- Carries a microplate out of a warm, dark reading chamber for loading, and back under a vertical light beam.
- Datum: centre of the rail carriage's top; x outward, y rearward, z up. The carriage has four M3 threads, 3.5 mm deep, on a 20 mm square.
- Belt clamp underneath: M3 threads at (-11, 25) and (3, 25).
- Plate 127.76 x 85.48 mm, centred at (119, -61), in a nest of 128.4 x 86.2 mm at z = 6. It may stand on a 7 mm adapter. The outermost well centres of a 384-well plate span 103.5 x 67.5 mm. A gripper needs the long sides.
- A 10 mm thick plate latch hangs below z = 16.5 on M3 posts at (74, -110) and (45, -100.5). Its spring pushes off the drawer at (29.5, -114.8).
- The chamber's mouth spans y = -118 to 19 and z = -1.5 to 32.
- The drawer pushes a sprung door down and slides over it at z = 0.
- 5 N at the plate's centre; 15 to 50 °C; 70% ethanol; 1,000 a year.

The drawer must hold a plate squarely 119 mm beyond its carriage and leave the light path open. I mill it from 6061-T6, which gives nest and carriage seat in one piece, and anodise it black against stray light.

- **Nest:** a ledge about 3 mm wide carries the plate round a 122 x 80 mm window, which clears all wells. Holes of 6 mm in the corners remove the radius that a cutter leaves.
- **Sides:** the long rails stop at z = 13, level with the adapter's top, so a gripper reaches the plate. Tabs and the back wall, up to z = 20, and the end wall, up to z = 17, locate it, with sloped lead-ins.
- **Tail:** 7 mm thick, so an M3 x 10 screw enters the carriage by 3 mm. The load sits 119 mm out and 61 mm to the side, a lever of 134 mm, and gives 5 x 134 = 0.67 N m; even a 20 x 7 mm section would see only about 4 MPa.
- **Nose:** a 4 mm chamfer underneath pushes the door down.
- **Latch:** it sits in a pocket open below, under a 3.5 mm roof.

A row of eight 4 mm holes lies behind the nest.

CAD program (build123d, mm):

```python
"""Drawer. The brief's datum, the centre of the carriage's top, lies at (385, 165, 100) here."""

import math
from build123d import *

ADD, CUT = Mode.ADD, Mode.SUBTRACT
sin, cos, tan = (lambda a, f=f: f(math.radians(a)) for f in (math.sin, math.cos, math.tan))
NEST_AT, NEST, WINDOW = (504, 104), (128.4, 86.2), (122, 80)
DRAWER_X, DRAWER_Y, NOSE_Y = (392, 577), (48.2, 157), 168
DRAWER_Z, LEDGE_Z, STEP_Z, RAIL_Z, END_Z, TOP_Z = 100, 106, 111, 113, 117, 120
RAMP_X, TAB_AT, LEAD_IN, END_LEAD_IN = 464, (544, 555), 1, 2
RIB_W, RIB_H, DIMPLE_AT, DIMPLE_D, DIMPLE_DEEP = 3, 1.5, (573.6, NEST_AT[1]), 5, 0.5
WELL_PITCH, AIR_HOLES_X = 9, 429
LATCH_PIVOT = (459, 55)
LATCH_STOP = (430, 64.5)
LATCH_ROOF = 116.5
SPRING_Y = (50.2, 71)
X_CARRIAGE = (385, 165)
CARRIAGE_HOLES = 20
X_CLAMP = (381, 190)
CLAMP_SCREWS = 7


def mid(span):
    return sum(span) / 2


def grown(span, by):
    return span[0] - by, span[1] + by


def about(centre, size):
    return centre - size / 2, centre + size / 2


def corners(at, dx, dy):
    return [(x, y) for x in about(at[0], dx) for y in about(at[1], dy)]


def moved(points, by):
    return [(x + by[0], y + by[1]) for x, y in points]


def box_points(x, y, r=0):
    return [(x[0], y[0], r), (x[1], y[0], r), (x[1], y[1], r), (x[0], y[1], r)]


def prism(outline, z, draft=0, on=Plane.XY):
    """An outline drawn from z[0] to z[1]; draft narrows it on the way."""
    solid = Solid.extrude_taper(outline, (0, 0, abs(z[1] - z[0])), draft) if draft else Solid.extrude(outline, (0, 0, abs(z[1] - z[0])))
    return (solid if z[1] > z[0] else solid.mirror(Plane.XY)).moved(on.location * Pos(0, 0, z[0]))


def rounded(points, r=0):
    """A face through points; a third number, or r, rounds that corner."""
    ring = [(Vector(p[:2]), (*p, r)[2]) for p in points]
    if sum(a.cross(b).Z for (a, _), (b, _) in zip(ring, ring[1:] + ring[:1])) < 0:
        ring.reverse()
    turns = []
    for k, (p, radius) in enumerate(ring):
        a, b = ((ring[j % len(ring)][0] - p).normalized() for j in (k - 1, k + 1))
        half = a.get_angle(b) / 2
        turns.append([p + a * radius / tan(half), p + (a + b).normalized() * (radius / sin(half) - radius), p + b * radius / tan(half)] if radius else [p])
    edges = []
    for turn, following in zip(turns, turns[1:] + turns[:1]):
        edges += [Edge.make_three_point_arc(*turn)] if len(turn) == 3 else []
        edges += [Edge.make_line(turn[-1], following[0])] if (turn[-1] - following[0]).length > 1e-6 else []
    return Face(Wire(edges))


def brick(x, y, z, r=0, draft=0, on=Plane.XY):
    return prism(rounded(box_points(x, y, r)), z, draft, on)


def block(x, y, z, r=0, draft=0, on=Plane.XY, mode=ADD):
    add(brick(x, y, z, r, draft, on), mode=mode)


def rod(at, d, z, draft=0, on=Plane.XY):
    high = abs(z[1] - z[0])
    plane = Plane((*at, z[0]), z_dir=(0, 0, z[1] - z[0]))
    return (Solid.make_cone(d / 2, d / 2 - high * tan(draft), high, plane) if draft else Solid.make_cylinder(d / 2, high, plane)).moved(on.location)


def bosses(points, d, z, draft=0, on=Plane.XY, mode=ADD):
    add([rod(at, d, z, draft, on) for at in points], mode=mode)


def holes(points, d, z, draft=0, on=Plane.XY):
    bosses(points, d, z, draft, on, CUT)


NEST_X, NEST_Y = about(NEST_AT[0], NEST[0]), about(NEST_AT[1], NEST[1])
AIR_HOLES = [(AIR_HOLES_X, NEST_AT[1] + (k - 3.5) * WELL_PITCH) for k in range(8)]
DRAWER_SCREWS = corners(X_CARRIAGE, CARRIAGE_HOLES, CARRIAGE_HOLES)
X_CLAMP_SCREWS = moved([(-CLAMP_SCREWS, 0), (CLAMP_SCREWS, 0)], X_CLAMP)
TAIL_Z, NOSE_CHAMFER = DRAWER_Z + 7, 4
DRAWER_TAIL = [(360, 130), (DRAWER_X[0], 130), (DRAWER_X[0], 149), (401, 149, 4.5), (401, DRAWER_Y[1]), (425, DRAWER_Y[1]), (425, 205), (360, 205)]


def drawer_tops():
    """The faces at full height: back wall, two tabs with a guide rib each, and the corner posts."""
    (x0, x1), (y0, y1), (n0, n1), (m0, m1), wall = DRAWER_X, DRAWER_Y, NEST_X, NEST_Y, RAMP_X + LEAD_IN
    back = [(x0, y0, 3), (wall, y0), (wall, m0), (n0 + 8, m0, 2), (n0 + 5, m0 - 3, 3), (n0 - 5, m0 - 3, 3), (n0 - 5, m0 + 8, 3), (n0, m0 + 8, 1.5),
            (n0, m1 - 7, 1.5), (n0 - 2, m1 - 5, 2), (n0 - 2, m1 + 2, 3), (n0 + 5, m1 + 2, 2), (n0 + 7, m1, 1.5), (wall, m1), (wall, y1), (401, y1, 2), (401, 149, 4.5), (x0, 149, 2)]
    half_tab = lambda face, rear, way: [(TAB_AT[0], rear), (TAB_AT[0], face + way * RIB_H, 1.2), (mid(TAB_AT) - RIB_W / 2 - RIB_H, face + way * RIB_H, 2.6), (mid(TAB_AT) - RIB_W / 2, face, 1.5)]
    tabs = [half + [(sum(TAB_AT) - x, *rest) for x, *rest in half[::-1]] for half in (half_tab(m0, m0 - 7, -1), half_tab(m1, y1, 1))]
    posts = [box_points((n1 + END_LEAD_IN + 1, x1), y, 2) for y in ((y0, m0 + 4), (m1 - 4, NOSE_Y))]
    return [rounded(back), *[rounded(p, 2) for p in tabs + posts]]


(x0, x1), (y0, y1), (n0, n1), (m0, m1) = DRAWER_X, DRAWER_Y, NEST_X, NEST_Y
outline = [(x0, y0, 3), (x1, y0, 2), (x1, NOSE_Y, 2), (n1, NOSE_Y, 2), (n1, y1, 3), (413, y1, 7), (413, 198, 4), (368, 198, 4), (368, 148, 4), (x0, 148, 7)]
pocket = [(404, SPRING_Y[0]), (464, SPRING_Y[0]), (464, 61.5), (447, 61.5), (441, 71), (425.5, 68.5), (425.5, 96), (404, 96)]
with BuildPart() as drawer:
    add(prism(rounded(outline), (DRAWER_Z, RAIL_Z)))
    add(prism(rounded(DRAWER_TAIL), (TAIL_Z, TOP_Z)), mode=CUT)  # on the carriage
    block((n1, x1), (y0, NOSE_Y), (RAIL_Z, END_Z), 2)
    block((RAMP_X + TOP_Z - RAIL_Z, n1), (y0 - 10, m0 - 7), (STEP_Z, TOP_Z), 3, mode=CUT)
    block(NEST_X, NEST_Y, (LEDGE_Z, TOP_Z), mode=CUT)
    add([prism(top, (RAIL_Z, TOP_Z - LEAD_IN)) for top in drawer_tops()])
    add([prism(top, (TOP_Z - LEAD_IN, TOP_Z), 45) for top in drawer_tops()])
    ramp = rounded([(RAMP_X, RAIL_Z), (RAMP_X + TOP_Z - RAIL_Z, RAIL_Z), (RAMP_X + LEAD_IN, TOP_Z - LEAD_IN), (RAMP_X, TOP_Z - LEAD_IN)])
    add([prism(ramp, (-a, -b), on=Plane.XZ) for a, b in ((y0, m0), (m1, y1))])
    block(about(NEST_AT[0], WINDOW[0]), about(NEST_AT[1], WINDOW[1]), (DRAWER_Z, LEDGE_Z), 7, mode=CUT)
    block(about(n1 - 0.5, 2 * END_LEAD_IN + 1), grown(NEST_Y, 0.5), (END_Z, END_Z - END_LEAD_IN), END_LEAD_IN + 0.49, 45, mode=CUT)
    holes(corners(NEST_AT, NEST[0] - 3, NEST[1] - 3), 6, (LEDGE_Z, TOP_Z))  # corner reliefs
    add(prism(rounded(pocket, 3), (DRAWER_Z, LATCH_ROOF)), mode=CUT)  # for the latch
    add(prism(rounded([(x1 - NOSE_CHAMFER, DRAWER_Z), (x1, DRAWER_Z), (x1, DRAWER_Z + NOSE_CHAMFER)]), (-y0, -NOSE_Y), on=Plane.XZ), mode=CUT)
    holes(AIR_HOLES, 4, (DRAWER_Z, TOP_Z))
    holes([DIMPLE_AT], DIMPLE_D, (END_Z, END_Z - DIMPLE_DEEP))
    holes([LATCH_PIVOT, LATCH_STOP] + DRAWER_SCREWS + X_CLAMP_SCREWS, 3.4, (DRAWER_Z, TOP_Z))

result = drawer.part
```
